Design the wheel body that carries the rubber tyre of a robotic mower and takes the drive from its gearbox. We need 10,000 a year, for wet grass and sun.

Measure z outward from the tyre's inner edge, along the axle.
- The shaft is a 13 mm hexagon for its last 23 mm. It ends at z = 33 and has an M6 thread in its end.
- The gearbox neck, 34 mm across, reaches z = 7.
- The tyre is moulded on: 30 mm wide, 250 mm outside, 234 mm between its lugs. It has two rows of 12 lugs, 11 mm wide, staggered by 15°.
- A domed cover lies outside. Its inner face is at z = 48.6 on radius 46 and z = 35.6 on radius 100. A collar round its middle opening, 96 mm across, reaches in to z = 40.2. Its four bosses for 4.2 mm screws, 8.6 mm thick, end at z = 30 on radius 76.
- A hub cap, 92 mm across, stands on the hub at z = 37.

The wheel carries 60 N and up to 9 N m.

Torque enters through the hexagon, so I start there. The socket is 22 mm deep. With a snug fit over that depth, its peak pressure would be about 2 × 9,000 / (22 × 7.5²) = 15 MPa, but draft loosens the fit toward the mouth. At 0.5°, the socket would widen from 13.1 mm across flats at its floor to 13.5 mm at its mouth. If only the innermost 6 mm bore, the peak would be 2 × 9,000 / (6 × 7.5²) = 53 MPa, and the hub could work loose. So the draft is only 0.1°, on a polished core, which keeps the mouth within 13.2 mm. With a fifth of the draft, the shaft beds in √5 times as deep, over about 13 mm. The peak is then 2 × 9,000 / (13 × 7.5²) = 25 MPa, which glass-filled polypropylene bears without a metal insert. A 4 mm floor with a 6.5 mm hole takes the end screw.

The wheel is one injection moulding, fed through that hole, so the melt spreads evenly to the rim. Disc and rim are 4 mm thick. The disc rises from the rim toward the hub just under the cover. Twelve ribs join hub and rim from behind, cut back in the middle to clear the gearbox neck.

The rim is 224 mm across. Two staggered rows of twelve teeth stand on it under the tyre's lugs, so the drive does not rely on the bond alone. They begin at the tyre's middle, where the rubber reaches only radius 117. Teeth tall enough to reach into the lugs, to radius 118.5, would stand 1.5 mm out of it there, and the wheel would not fit the tyre's mould. So they end at radius 115.5. That leaves 1.5 mm of rubber over them, and they still stand 3.5 mm into the tyre.

Four pockets with floors at z = 30 receive the cover's bosses. Their screws go in from behind and stay out of sight.

The part in FreeCAD (millimetres):

```python
"""Drive wheel."""

import math
import FreeCAD as App
import Part
from FreeCAD import Vector

TYRE_WIDTH = 30
LUGS = 12
RIM_R, WHEEL_WALL, WHEEL_RIBS = 112, 4, 12
COVER_FACE, COVER_WALL = [(46, 51), (100, 38, 60)], 2.4  # radius, and height over the tyre's inner side
COVER_WINDOWS = 4
HUB_FLOOR, HUB_HEX, HUB_HOLE, HUB_SEAT, SHAFT_END = 37, 13, 6.5, 11, 33
COVER_SCREW_R, COVER_SCREW_Z = 76, 30
BIG_CLEAR, BIG_BOSS = 4.8, 8.6
Z_AXIS = Vector(0, 0, 1)


def tan(degrees):
    return math.tan(math.radians(degrees))


def polar(radius, degrees):
    return Vector(radius * math.cos(math.radians(degrees)), radius * math.sin(math.radians(degrees)), 0)


def circle_of(radius, count, start=0):
    return [polar(radius, start + k * 360 / count) for k in range(count)]


def oblong(width, length, x=0, y=0):
    return [Vector(x + a * width / 2, y + b * length / 2, 0) for a, b in ((1, -1), (1, 1), (-1, 1), (-1, -1))]


def prism(corners, z0, z1, draft=0):
    """A counterclockwise outline drawn from z0 to z1. It narrows toward z1 by the draft."""
    inset = abs(z1 - z0) * tan(draft)
    count = len(corners)
    root, tip = [], []
    for k, corner in enumerate(corners):
        into = (corner - corners[k - 1]).normalize()
        out = (corners[(k + 1) % count] - corner).normalize()
        at = corner - (into + out).cross(Z_AXIS) * (inset / (1 + into.dot(out)))
        root.append(Vector(corner.x, corner.y, z0))
        tip.append(Vector(at.x, at.y, z1))
    outlines = [root, tip]
    for k in range(count):
        n = (k + 1) % count
        outlines.append([root[k], root[n], tip[n], tip[k]])
    faces = [Part.Face(Part.makePolygon(points + points[:1])) for points in outlines]
    return Part.Solid(Part.Shell(faces))


def profile(corners):
    """A half section (radius, z) or (radius, z, rounding), to revolve about Z."""
    points = [Vector(c[0], 0, c[1]) for c in corners]
    turns = []
    for k, corner in enumerate(corners):
        at = points[k]
        if len(corner) > 2:
            radius = corner[2]
            into = (at - points[k - 1]).normalize()
            out = (points[(k + 1) % len(points)] - at).normalize()
            half = into.getAngle(out) / 2
            middle = at + (out - into).normalize() * (radius * (1 / math.cos(half) - 1))
            turns.append((at - into * (radius * math.tan(half)), middle, at + out * (radius * math.tan(half))))
        else:
            turns.append((at,))
    edges = []
    for turn, following in zip(turns, turns[1:] + turns[:1]):
        if len(turn) > 1:
            edges.append(Part.Arc(*turn).toShape())
        edges.append(Part.LineSegment(turn[-1], following[0]).toShape())
    return Part.Face(Part.Wire(edges))


def turned(corners):
    return profile(corners).revolve(Vector(0, 0, 0), Z_AXIS, 360)


def peg(d, z0, z1, draft=1):
    """A round of diameter d at z0 that narrows toward z1: a boss, or the pin that cores a hole."""
    return Part.makeCone(d / 2, d / 2 - (z1 - z0) * tan(draft), z1 - z0, Vector(0, 0, z0))


def rib(r0, r1, z0, z1, thick=2.2, draft=0.6):
    """A rib along X from r0 to r1, with its root at z0."""
    return prism(oblong(r1 - r0, thick, (r0 + r1) / 2), z0, z1, draft)


def placed(shape, places):
    return [shape.translated(p) for p in places]


def pattern(shape, count, start=0):
    return [shape.rotated(Vector(0, 0, 0), Z_AXIS, start + k * 360 / count) for k in range(count)]


def hexagon(flats):
    return circle_of(flats / math.sqrt(3), 6)


COVER_SCREWS = circle_of(COVER_SCREW_R, COVER_WINDOWS, 180 / COVER_WINDOWS)
LUG_ROWS = ((1, 0), (-1, 180 / LUGS))  # toward which side each row lies, and the angle of its first lug


def under_cover(depth):
    return [(r, z - depth, *radius) for r, z, *radius in COVER_FACE]


def make_drive_wheel():
    middle, gap = TYRE_WIDTH / 2, COVER_WALL + 0.3
    (bore, brow), bend = under_cover(gap)
    inside = RIM_R - WHEEL_WALL
    hollow = turned([(11, HUB_SEAT), (11.4, SHAFT_END), (bore + 5.4, SHAFT_END),
                     (bore + 5.8, brow - WHEEL_WALL - 1.5), (bend[0] - 1, bend[1] - WHEEL_WALL, 56),
                     (inside - 0.2, TYRE_WIDTH - 3.2), (inside + 0.3, -1), (0, -1), (0, HUB_SEAT)])
    wheel = turned([(0, 0), (RIM_R - 0.3, 0), (RIM_R, middle), (RIM_R - 0.3, TYRE_WIDTH), (RIM_R - 3, TYRE_WIDTH),
                    (bend[0] - 0.5, bend[1], 60), (bore + 2.8, brow - 0.8), (bore + 2.4, HUB_FLOOR), (0, HUB_FLOOR)])
    wheel = wheel.cut(hollow)

    ribs = pattern(rib(10, inside + 2, brow, 1, 3.4), WHEEL_RIBS)
    reach = turned([(10, HUB_SEAT + 1), (24, HUB_SEAT + 1), (60, 2), (inside + 3, 2), (inside + 3, TYRE_WIDTH - 2),
                    (bend[0] - 1, bend[1] - 2), (bore + 4.8, brow - 3.2), (bore + 3.8, HUB_FLOOR - 2), (10, HUB_FLOOR - 2)])
    wheel = wheel.multiFuse([one.common(reach) for one in ribs]).removeSplitter()

    for way, start in LUG_ROWS:  # teeth that key the tyre under its lugs
        tooth = prism(oblong(6, 4, RIM_R + 0.5), middle, middle + way * (middle - 4), 1)
        wheel = wheel.multiFuse(pattern(tooth, LUGS, start)).removeSplitter()

    dimples = placed(peg(BIG_BOSS + 7, COVER_SCREW_Z - 3, brow, -2), COVER_SCREWS)
    wheel = wheel.multiFuse([dimple.common(reach) for dimple in dimples]).removeSplitter()
    for pin in placed(peg(BIG_BOSS + 1, COVER_SCREW_Z, brow, -2), COVER_SCREWS):
        wheel = wheel.cut(pin)
    for pin in placed(peg(BIG_CLEAR, COVER_SCREW_Z - 3, COVER_SCREW_Z, -1), COVER_SCREWS):
        wheel = wheel.cut(pin)

    wheel = wheel.cut(prism(hexagon(HUB_HEX + 0.1), SHAFT_END, HUB_SEAT, -0.1))  # hardly drafted, so that the shaft bears deep; polished core
    wheel = wheel.cut(prism(hexagon(HUB_HEX + 1.5), HUB_SEAT, HUB_SEAT + 0.8, 45))
    wheel = wheel.cut(Part.makeCylinder(HUB_HOLE / 2, HUB_FLOOR - SHAFT_END, Vector(0, 0, SHAFT_END)))
    return wheel.removeSplitter()


result = make_drive_wheel()
Part.show(result)
```
